Hot gas from a breaker's arc, at up to 80 kA, leaves each pole upward through a fibre baffle, and this lid covers that baffle, holds its rim down and lets the gas out at the top. Measured from the pole's centre, four M5 screws stand at 44 mm across by 118 mm front to back, and the baffle's slots cover 64 × 96 mm with 3600 mm² free past the arc plates below, which the lid must not throttle. The poles stand at 95 mm pitch, a steel bracket stands 65 mm in front of the centre and the roof is 71 mm above the baffle; the lid must insulate at 690 V, and 6000 are made a year.

The lid has to pass gas freely, yet stand its heat next to live parts. Glass-filled polyester, pressed hot in a mould, insulates and doesn't melt as a thermoplastic would.

Fourteen vents of 28 × 10 mm give 3900 mm², a little more than the baffle's 3600 mm², so the lid isn't the narrowest place. The ribs between them are 4 mm wide along the pole and 5 mm in the middle.

The vented top stands 12.5 mm above the baffle. Gas from every slot can spread there before it meets the ribs. The opening underneath is 66 × 100 mm, which leaves all the slots clear while the 3 mm flange presses on the baffle's rim.

Ears at front and back carry the screws outside the raised box, where their washers lie flat. The box's walls are about 3 mm thick and lean 2°, so that it leaves the mould.

The part in FreeCAD (millimetres):

```python
"""Chute lid.

x runs right from the pole's centre, y back from the face of the breaker's cover, z up from the floor.
The pole's centre lies at y = 215, and the baffle's top at z = 356.5.
"""

import math

import FreeCAD as App
import Part
from FreeCAD import Vector

SIDES = (-1, 1)
CASE_TOP = 352
CASE_FRONT = 150
CASE_BACK = 278
CHAMBER_FRONT = 162
CHAMBER_BACK = 268
CHUTE_SCREW_X = 22
CHUTE_SCREW_Y = (156, 274)
CHUTE_BACK = CASE_BACK + 2
CHUTE_RIM = 3
CHUTE_TOP = 372
BAFFLE_Z = CASE_TOP + CHUTE_RIM
BAFFLE_T = 1.5
CHUTE_LID_Z, CHUTE_VENTS = BAFFLE_Z + BAFFLE_T, [(s * 16.5, 173 + 14 * k) for s in SIDES for k in range(7)]
CHUTE_VENT = (28, 10)


def outline(z, *corners):
    """A wire of right-angled corners at height z; the third number rounds that corner."""
    arcs = []
    for i, (x, y, radius) in enumerate(corners):
        corner = Vector(x, y, z)
        before = Vector(*corners[i - 1][:2], z) - corner
        after = Vector(*corners[(i + 1) % len(corners)][:2], z) - corner
        before.normalize()
        after.normalize()
        middle = corner + (before + after) * (radius * (1 - math.sqrt(0.5)))
        arcs.append((corner + before * radius, middle, corner + after * radius))
    edges = []
    for i, arc in enumerate(arcs):
        edges.append(Part.Arc(*arc).toShape())
        edges.append(Part.makeLine(arc[2], arcs[(i + 1) % len(arcs)][0]))
    return Part.Wire(edges)


def both_sides(z, *corners):
    """An outline from its right half."""
    return outline(z, *corners, *[(-c[0], *c[1:]) for c in reversed(corners)])


def rect(z, u0, u1, v0, v1, radius):
    return outline(z, (u0, v0, radius), (u1, v0, radius), (u1, v1, radius), (u0, v1, radius))


def pad(wire, height):
    return Part.Face(wire).extrude(Vector(0, 0, height))


def drafted(start, end, u0, u1, v0, v1, radius, draft):
    """A rounded block from start to end; draft narrows it toward the end."""
    inset = (end - start) * math.tan(math.radians(draft))
    bottom = rect(start, u0, u1, v0, v1, radius)
    top = rect(end, u0 + inset, u1 - inset, v0 + inset, v1 - inset, radius - inset)
    return Part.makeLoft([bottom, top], True, True)


def chute_flange(start, thick=CHUTE_RIM):
    ear = CHUTE_SCREW_X + 8
    flange = pad(both_sides(start, (ear, CASE_FRONT + 0.5, 3), (ear, CHAMBER_FRONT - 2, 2), (44, CHAMBER_FRONT - 2, 3), (44, CHAMBER_BACK + 2, 3), (ear, CHAMBER_BACK + 2, 2), (ear, CHUTE_BACK, 3)), thick)
    holes = [Part.makeCylinder(5.5 / 2, thick + 2, Vector(s * CHUTE_SCREW_X, y, start - 1)) for s in SIDES for y in CHUTE_SCREW_Y]
    return flange.cut(holes)


low = CHUTE_LID_Z
lid = chute_flange(low)
lid = lid.fuse(drafted(low + CHUTE_RIM, CHUTE_TOP, -36, 36, CHAMBER_FRONT, CHAMBER_BACK, 3, draft=2)).removeSplitter()
lid = lid.cut(drafted(low, CHUTE_TOP - 3, -33, 33, CHAMBER_FRONT + 3, CHAMBER_BACK - 3, 2, draft=2))

wide, high = CHUTE_VENT
vents = [pad(rect(CHUTE_TOP - 4, x - wide / 2, x + wide / 2, y - high / 2, y + high / 2, 1), 5) for x, y in CHUTE_VENTS]
lid = lid.cut(vents).removeSplitter()

result = lid
Part.show(result)
```
